We need the seal between the plastic cover and plastic body of a hand-held viewer. The joint must hold at 1 m under water for half an hour, from −30 to +50 °C.

The cover's rim has a groove 1.5 mm wide and 1.6 mm deep, and the body's face is flat. From the middle of the joint, the groove's centre line runs at x ±21.9 and y ±19.9 mm, with 2.4 mm corners. It bends inward round two screws at x −2, y ±18.1, on a radius of 3.1 mm. The two faces close until they touch.

The cover goes on with its groove facing down and may come off again for repair, so the seal has to stay in place by itself, without adhesive.

EPDM stays elastic over this temperature range and stands weather. The seal is compression moulded in one piece to the line of the groove, so there is no joint to leak.

Its section is 1 mm wide and 2 mm high. In a groove 1.6 mm deep it stands 0.4 mm proud and is squeezed 20 % when the faces touch. It fills 2.0 of the groove's 2.4 mm², which leaves the rubber room to spread sideways.

A 1 mm strip in a 1.5 mm groove would drop out when the cover is turned over. Eight round nibs, 1.6 mm across, are therefore 0.1 mm wider than the groove and grip its sides. They stand on the straight runs, two to each side, and take up only the half of the height next to the groove's floor, so the half that meets the body stays a plain strip.

The part in CadQuery (millimetres):

```python
"""Gasket."""

import math

import cadquery as cq

GLUE = 0.1
BODY_D = 43
BOX_L = 47
WALL = 3.2
GROOVE_W = 1.5
GASKET_W = 1
GASKET_H = 2
BAY_R = 3.1
NIB_AT = 12
SCREW_X = -2
SCREW_Y = 18.1
CORNER_R = 2.4


def rim_line(grow):
    """The line of the gasket, which passes inside the two housing screws, moved outward by grow."""
    x = (BOX_L - WALL) / 2 + grow
    y = (BODY_D - WALL) / 2 + grow
    r = CORNER_R + grow

    # centre of the rounding beside a bay, seen from the screw
    reach = BAY_R + CORNER_R
    rise = (BODY_D - WALL) / 2 - CORNER_R - SCREW_Y
    run = math.sqrt(reach**2 - rise**2)

    # where the rounding meets the bay
    share = (BAY_R - grow) / reach
    bay_x = run * share
    bay_y = SCREW_Y + rise * share

    return (
        cq.Workplane("XY")
        .moveTo(x, r - y)
        .lineTo(x, y - r)
        .tangentArcPoint((x - r, y), relative=False)
        .lineTo(SCREW_X + run, y)
        .tangentArcPoint((SCREW_X + bay_x, bay_y), relative=False)
        .tangentArcPoint((SCREW_X - bay_x, bay_y), relative=False)
        .tangentArcPoint((SCREW_X - run, y), relative=False)
        .lineTo(r - x, y)
        .tangentArcPoint((-x, y - r), relative=False)
        .lineTo(-x, r - y)
        .tangentArcPoint((r - x, -y), relative=False)
        .lineTo(SCREW_X - run, -y)
        .tangentArcPoint((SCREW_X - bay_x, -bay_y), relative=False)
        .tangentArcPoint((SCREW_X + bay_x, -bay_y), relative=False)
        .tangentArcPoint((SCREW_X + run, -y), relative=False)
        .lineTo(x - r, -y)
        .tangentArcPoint((x, r - y), relative=False)
        .close()
    )


def band(width):
    outer = rim_line(width / 2).extrude(GASKET_H)
    return outer.cut(rim_line(-width / 2).extrude(GASKET_H))


# nibs keep it in its groove
side_nibs = (
    cq.Workplane("XY", origin=(0, 0, GASKET_H / 2))
    .rarray(BOX_L - WALL, 2 * NIB_AT, 2, 2)
    .circle((GROOVE_W + GLUE) / 2)
    .extrude(GASKET_H / 2)
)
end_nibs = (
    cq.Workplane("XY", origin=(0, 0, GASKET_H / 2))
    .rarray(2 * NIB_AT, BODY_D - WALL, 2, 2)
    .circle((GROOVE_W + GLUE) / 2)
    .extrude(GASKET_H / 2)
)

result = band(GASKET_W).union(side_nibs).union(end_nibs)
```
